One body joins motor, gears and frame of a worm gear motor, 50,000 a year. The output axis is vertical, 31 mm beside the level motor axis. Lengths count from the output axis, heights from the motor axis.

- Can: 57.44 bore, rim at 45.5. Two M5 bolts, 23.5 above and below the axis, heads seated at 33.5, pull on nut plates at 50.9.
- Ball bearing: 21 x 5, centred at 30.5.
- Brush gear: three rubber mounts at radius 22.5; a lead grommet.
- Far side: M5 thrust screw, meeting the shaft at 17.5.
- Air gap between armature and magnets: 0.5.
- Worm 13.8 across; wheel 52.2, hub 14 high.
- Output: 16 mm bushes from -8 to -33.8, then a 16 x 3 seal.
- Frame at -33: three M6 on a 50.8 circle, 12 deep; hole 30.
- Top: sheet cover, 1 mm cork gasket, four M4 screws.
- Thrust 240 N, 800 N at stall.

One body has to hold two crossed axes in place, with many bosses and pockets. At 50,000 a year that means a die casting in A380, parted at the motor's axis, with walls of 3 to 4 mm, about 5 mm round the brush gear, and mostly 1.5 to 2° of draft.

Casting alone can't hold a 0.5 mm air gap. The 57.34 mm spigot and the 21 mm bearing seat are therefore cast with stock, and cut in one line with the thrust screw's hole. The seat leaves 1 mm free behind the bearing, so the bearing can float.

The thrust screw gets a boss that gives it about 7 mm of thread, enough for 800 N in aluminium. A tower, 24.5 mm across at its root, surrounds the output bushes and reaches 5 mm into the frame's hole. Ribs tie it to the three mounting bosses.

Round each cover screw a land stands 0.78 mm high. The cover bottoms on it, so the 1 mm gasket is squeezed by 0.22 mm however hard the screws are turned.

The model, in CadQuery:

```python
"""Housing. x runs along the motor, away from the can, and counts from the seats of the can bolts: the output axis stands at x = 33.5, y = -31. z counts up from the motor's axis."""

from math import cos, radians, sin, tan
import cadquery as cq

CAN_R = 31
CAN_T = 2.28
JOINT = -12
BORE_R = CAN_R - CAN_T
INDENT_W = 3
CAN_KEY_ANGLE = 300  # an indent at the can's rim enters a notch of the spigot: the can fits one way round
NUT_FACE = -17.4
NUT_T = 6.35
NUT_IN = 19
POST_D, POST_IN, HEEL_R, POST_END = 9.6, 2, 21.2, NUT_FACE + 0.8  # a nut plate bridges from its post's heel to the can, like a strap clamp
LEDGE_END = NUT_FACE - 3.5  # the nut plate drops through a window in the can's wall onto the post's ledge, which lines it up with the bolt
BOLT_R = 23.5
BOLT_HOLE = 5.5
BEARING_X, BEARING_D, BEARING_W = 0.5, 21, 5  # 6801
COLLAR_X = BEARING_X + BEARING_W
SEAT_END = COLLAR_X + 1  # room for the can's scatter in depth
WHEEL = (33.5, -31)
WORM_END = 44
HUB_L = 14
BUSH_D = 16
SHIM_T = 1
SET_D = 5
CASE_R, CASE_LEFT, CASE_RIGHT, CASE_BACK, CASE_CUT = 35.5, 10, 56.5, 17, (7.5, 6)
LUGS, LUG_W, LUG_CORNER, BLEND = [(41.5, -35), (41.5, -145), (40.8, 41)], 17, 4, 1.5
GASKET_T = 1
SQUEEZE = 0.22
LAND_D = 6
SCREW_D = 4
SCREW_L = 8
PIN_D = 4
PIN_H = 3


def polar(r, angle, about=(0, 0)):
    return about[0] + r * cos(radians(angle)), about[1] + r * sin(radians(angle))


SCREWS = [(21, 11.5), polar(35.5, 38, WHEEL), polar(36, -41, WHEEL), polar(36, -139, WHEEL)]
PINS = [(13.6, 11.5), polar(36.2, -29, WHEEL)]
RIM, WALL, DRAFT, DRAFT_IN, ROOT, STOCK = 14, 3, 1.5, 2, 0.7, 0.4
FLOOR, RIM_W, SCREW_DEPTH, LEAD_IN = -9, 3.5, 10, 0.4
BELL_R, BELL_IN, BELL_FLOOR, BELL_CROWN, SPIGOT_L, SPIGOT_R = 31.7, 26.8, -3, 2, 3, BORE_R - 0.05
NECK_R, PAD_L, PAD_W, PAD_Z, RIB_Y, RIB_T, RIB_H = 13.5, 6.2, 23, (-11.5, 16), 15.3, 2.6, 10
PASSAGE_D, PASSAGE_END, TIP_BOSS_W, NUT_SEAT, NUT_ROOM, SEAT_D = 16.5, 27, 13, 59.5, 14, 10
TOWER_TOP, TOWER_END, TOWER_D = -HUB_L / 2 - SHIM_T, -38, 24.5
FOOT_Z, FOOT_D, FOOT_CIRCLE, FOOT_START, FOOT_THREAD, FOOT_DEPTH = -33, 13.2, 50.8, 40, 6, 15
FEET = [polar(FOOT_CIRCLE / 2, FOOT_START + 120 * k, WHEEL) for k in range(3)]
TOWER_MIDDLE = (TOWER_TOP + STOCK + TOWER_END) / 2
COVER_Z = RIM + GASKET_T - SQUEEZE
MOUNT_R = 22.5
MOUNT_ANGLES = (-5, 115, 235)
MOUNT_HOLE = 3.8
GROMMET_ANGLE = 143
NOTCH_W = 6
NOTCH_END = -3.6


def slope(angle):
    return tan(radians(angle))


def ring(outer, inner, length):
    """A plain ring, standing on z = 0."""
    return cq.Workplane().circle(outer / 2).circle(inner / 2).extrude(length)


def turned(points):
    """A solid of revolution about Z from (radius, z) corners."""
    return cq.Workplane("XZ").polyline(points).close().revolve(360, (0, 0, 0), (0, 1, 0))


def cone(d, z, depth, draft):
    """A drafted post or core pin, d across at z, that narrows over depth (upward if positive)."""
    return turned([(0, z), (d / 2, z), (d / 2 - abs(depth) * slope(draft), z + depth), (0, z + depth)])


def placed(body, places):
    """A copy of the body at each point of a workplane."""
    return places.eachpoint(lambda place: body.val().moved(place), True)


def at_points(body, points):
    return placed(body, cq.Workplane().pushPoints(points))


def at_wheel(body):
    return body.translate((WHEEL[0], WHEEL[1], 0))


def case_outline(lugs=True):
    outline = (
        cq.Sketch()
        .polygon([(CASE_LEFT, -20), (CASE_RIGHT, -20), (CASE_RIGHT, CASE_BACK - CASE_CUT[1]),
                  (CASE_RIGHT - CASE_CUT[0], CASE_BACK), (CASE_LEFT, CASE_BACK), (CASE_LEFT, -20)])
        .vertices(">>Y[-2]").fillet(BLEND).reset()
        .vertices(">Y").fillet(LUG_CORNER).reset()
        .push([WHEEL]).circle(CASE_R).reset()
    )
    if lugs:
        lug = cq.Sketch().rect(LUG_W, LUG_W).vertices().fillet(LUG_CORNER).reset().faces().val()
        places = [cq.Location((WHEEL[0], WHEEL[1], 0), (0, 0, 1), angle) * cq.Location((reach - LUG_W / 2, 0, 0))
                  for reach, angle in LUGS]
        outline = outline.push(places).each(lambda place: lug.moved(place)).reset()
    wire = outline.clean().wires().val()
    return cq.Sketch().face(wire.offset2D(BLEND)[0].offset2D(-BLEND)[0])


def room_outline(rim):
    """Inside a rim of that width, and clear of the corner that carries a pin and a screw."""
    left, right, back = CASE_LEFT + rim, CASE_RIGHT - rim, CASE_BACK - rim
    corner_x, corner_y = SCREWS[0][0] + rim + 0.8, SCREWS[0][1] - rim - 0.8
    return (
        cq.Sketch()
        .polygon([(left, -20), (right, -20), (right, back - CASE_CUT[1] + 1.5), (right - CASE_CUT[0] + 1.5, back),
                  (corner_x, back), (corner_x, corner_y), (left, corner_y), (left, -20)])
        .push([WHEEL]).circle(CASE_R - rim).reset()
        .clean()
        .vertices(cq.selectors.BoxSelector((0, -19.9, -1), (CASE_RIGHT, CASE_BACK, 1))).fillet(BLEND).reset()
    )


ALONG = cq.Workplane("YZ")  # lays a piece's z along the motor
BOLTS = ALONG.polarArray(BOLT_R, 90, 360, 2)


def drafted(outline, z, depth, draft=DRAFT):
    """A wall or pocket that has this outline at z and narrows over depth (upward if positive)."""
    body = cq.Workplane().placeSketch(outline).extrude(abs(depth), taper=draft)
    if depth < 0:
        body = body.mirror("XY", (0, 0, 0))
    return body.translate((0, 0, z))


def lead_in(d, z, way):
    """The cast mouth of a bore that takes a bush, seal or bearing."""
    return cone(d + 2 * LEAD_IN, z, way * (LEAD_IN + STOCK) / slope(30), 30)


def gear_room():
    """The wheel's pocket and the worm's trough, less the tower's boss that stands in the pocket, and with hollows over the feet."""
    return (
        drafted(room_outline(RIM_W), RIM, FLOOR - RIM, DRAFT_IN)
        .faces("<Z").edges().fillet(ROOT)
        .cut(at_wheel(cone(TOWER_D - 3, FLOOR, TOWER_TOP + STOCK - FLOOR, 20)))
        .union(at_points(cone(FOOT_D / 2, FLOOR, -5, 5), FEET))
    )


def bell_room():
    """The brush recess, the cored bearing seat, the worm's passage, and the notches for the grommet and the can's key."""
    mouth, seat, floor_r = JOINT - SPIGOT_L, BEARING_D / 2 - STOCK, BELL_IN - 0.5
    room = turned([(0, mouth), (BELL_IN, mouth), (floor_r, BELL_FLOOR - 0.5), (floor_r - 0.5, BELL_FLOOR), (seat + 0.1, BELL_FLOOR),
                   (seat - 0.4, SEAT_END - STOCK), (PASSAGE_D / 2, SEAT_END - STOCK), (PASSAGE_D / 2 - 0.8, PASSAGE_END), (0, PASSAGE_END)])
    room = room.union(lead_in(BEARING_D, BELL_FLOOR, 1))
    for angle, width, end, reach in ((GROMMET_ANGLE, NOTCH_W, NOTCH_END, BELL_R + 1), (CAN_KEY_ANGLE, INDENT_W + 1, JOINT + 0.3, BORE_R + 0.6)):
        top, bottom = width / 2 - 0.4, width / 2 + 0.1
        notch = cq.Workplane("YZ").polyline([(-bottom, mouth), (bottom, mouth), (top, end), (-top, end)]).close().extrude(reach)
        room = room.union(notch.rotate((0, 0, 0), (0, 0, 1), angle))
    return placed(room, ALONG)


def make_casting():
    """The housing as it leaves the die, parted at the motor's axis."""
    under = FLOOR - WALL

    # bell, spigot and neck
    bell = (
        cq.Sketch()
        .polygon([(JOINT - SPIGOT_L, 0), (JOINT - SPIGOT_L, SPIGOT_R + STOCK - 0.1), (JOINT - STOCK, SPIGOT_R + STOCK), (JOINT - STOCK, BELL_R),
                  (0.1, BELL_R), (BELL_CROWN, 0), (JOINT - SPIGOT_L, 0)])
        .vertices(">(1,1,0)").fillet(1.5).reset()
    )
    casting = cq.Workplane().placeSketch(bell).revolve(360, (0, 0, 0), (1, 0, 0))
    casting = casting.union(cq.Workplane("YZ").circle(NECK_R).extrude(CASE_LEFT + WALL))

    casting = casting.union(drafted(case_outline(), 0, RIM))
    casting = casting.union(drafted(case_outline(False), 0, under))
    pad = cq.Sketch().rect(2 * PAD_L + 0.6, PAD_W).vertices().fillet(1.5).reset()
    for z in PAD_Z:
        casting = casting.union(drafted(pad, 0, z))
    # where the gear case runs into the bell
    web = cq.Sketch().push([(-1 + PAD_L / 2, -PAD_W / 2 + 1 - BELL_R / 4)]).rect(PAD_L, BELL_R / 2).reset()
    for z in (RIM, under):
        casting = casting.union(drafted(web, 0, z))
    # relief for the cover
    casting = casting.cut(at_wheel(cone(2 * CASE_R + 2, BELL_R, RIM - BELL_R, DRAFT)))
    rib = cq.Sketch().push([(CASE_LEFT / 2 + 1, RIB_Y)]).rect(CASE_LEFT + 4, RIB_T).reset()
    for z in (RIB_H, -RIB_H):
        casting = casting.union(drafted(rib, 0, z))
    casting = casting.union(cq.Workplane(origin=(CASE_LEFT / 2, NECK_R, 0)).box(CASE_LEFT + 2, 4, WALL))

    # boss of the thrust screw
    casting = casting.union(placed(cone(TIP_BOSS_W, CASE_RIGHT - WALL, NUT_SEAT + STOCK - CASE_RIGHT + WALL, 0), ALONG))
    # lands on which the screws clamp the cover
    casting = casting.union(at_points(cone(LAND_D, RIM, COVER_Z - RIM, 5), SCREWS))
    pin = turned([(0, RIM), (PIN_D / 2 + 0.05, RIM), (PIN_D / 2 - 0.05, RIM + PIN_H - 0.4), (PIN_D / 2 - 0.45, RIM + PIN_H), (0, RIM + PIN_H)])
    casting = casting.union(at_points(pin, PINS))

    # tower, mounting bosses and their ribs
    casting = casting.union(at_wheel(cone(TOWER_D, under, TOWER_END - under, DRAFT)))
    casting = casting.union(at_points(cone(FOOT_D, under, FOOT_Z - STOCK - under, DRAFT), FEET))
    foot_rib = drafted(cq.Sketch().rect(FOOT_CIRCLE / 3, WALL + 0.3), under, FOOT_Z + 6 - under)
    spokes = cq.Workplane(origin=(WHEEL[0], WHEEL[1], 0)).polarArray(FOOT_CIRCLE / 3, FOOT_START, 360, 3)
    casting = casting.union(placed(foot_rib, spokes))
    underside = max((f for f in casting.faces("|Z").vals() if abs(f.Center().z - under) < 0.01), key=lambda f: f.Area())
    casting = casting.newObject([e for wire in underside.innerWires() for e in wire.Edges()]).fillet(ROOT)

    casting = casting.cut(gear_room()).cut(bell_room()).cut(upper_pins()).cut(lower_pins())

    # cored posts round the can bolts
    post = cq.Sketch().push([(-POST_IN / 2, 0)]).slot(POST_IN, POST_D).reset()
    casting = casting.union(placed(drafted(post, BELL_FLOOR + 1, LEDGE_END - BELL_FLOOR - 1, 2.5), BOLTS))
    return casting.cut(placed(cone(BOLT_HOLE - 0.4, LEDGE_END, 14, 2), BOLTS))


def upper_pins():
    """Cored leads of the output bore and the cover screws."""
    bore = cone(BUSH_D - STOCK, TOWER_TOP + STOCK, TOWER_MIDDLE - TOWER_TOP - STOCK, 2.5).union(lead_in(BUSH_D + STOCK, TOWER_TOP + STOCK, -1))
    return at_wheel(bore).add(at_points(cone(2.9, COVER_Z, -7, 3.5), SCREWS))


def lower_pins():
    """Cored leads of the output bore and the mounting threads, and holes that thin the corner"""
    bore = cone(BUSH_D - STOCK, TOWER_END, TOWER_MIDDLE - TOWER_END, 2.5).union(lead_in(BUSH_D, TOWER_END, 1))
    pins = at_wheel(bore).add(at_points(cone(4.7, FOOT_Z - STOCK, 13, 2.8), FEET))
    for (x, y), depth in ((PINS[0], 17), (SCREWS[0], 12)):
        pins = pins.add(cone(5, FLOOR - WALL, depth, DRAFT_IN).translate((x + 0.6, y + 0.5, 0)))
    return pins


def drilled(d, z, depth, angle=140):
    """A hole from z over depth (upward if positive) that ends in a drill's point."""
    point = d / 2 / slope(angle / 2) * (1 if depth > 0 else -1)
    return turned([(0, z), (d / 2, z), (d / 2, z + depth), (0, z + depth + point)])


housing = make_casting()

# spigot, bearing seat and thrust screw, in one line
for tool in (
    ring(2 * BELL_R + 2, 2 * SPIGOT_R, SPIGOT_L).translate((0, 0, JOINT - SPIGOT_L)),
    cone(BEARING_D, BELL_FLOOR, SEAT_END - BELL_FLOOR, 0),
    cone(SET_D, WORM_END, 20, 0),
    cone(NUT_ROOM, NUT_SEAT, 10, 0),
):
    housing = housing.cut(placed(tool, ALONG))

nut_room = cq.Workplane().box(POST_D, POST_D, NUT_T, centered=(False, True, False))
for tool in (
    nut_room.translate((NUT_IN - BOLT_R, 0, NUT_FACE - NUT_T)),
    nut_room.translate((HEEL_R - BOLT_R, 0, POST_END - NUT_T)),
    cone(BOLT_HOLE, NUT_FACE, -NUT_FACE, 0),
    cone(SEAT_D, 0, BELL_CROWN, 0),
):
    housing = housing.cut(placed(tool, BOLTS))

mounts = ALONG.polarArray(MOUNT_R, MOUNT_ANGLES[0], 360, 3)
housing = housing.cut(placed(cone(MOUNT_HOLE, BELL_FLOOR, BELL_CROWN - BELL_FLOOR, 0), mounts))

housing = housing.cut(at_wheel(cone(BUSH_D, TOWER_END, -TOWER_END, 0)))
housing = housing.cut(at_wheel(cone(TOWER_D, TOWER_TOP, STOCK, 0)))

housing = housing.cut(at_points(cone(SCREW_D, COVER_Z, RIM - SCREW_L - COVER_Z, 0), SCREWS))
housing = housing.cut(at_points(drilled(3.3, RIM, -SCREW_DEPTH), SCREWS))

housing = housing.cut(at_points(cone(FOOT_D, FOOT_Z, -STOCK, 0), FEET))
housing = housing.cut(at_points(cone(FOOT_THREAD, FOOT_Z, 2 * FOOT_THREAD, 0), FEET))
housing = housing.cut(at_points(drilled(5, FOOT_Z, FOOT_DEPTH), FEET))

result = housing
```
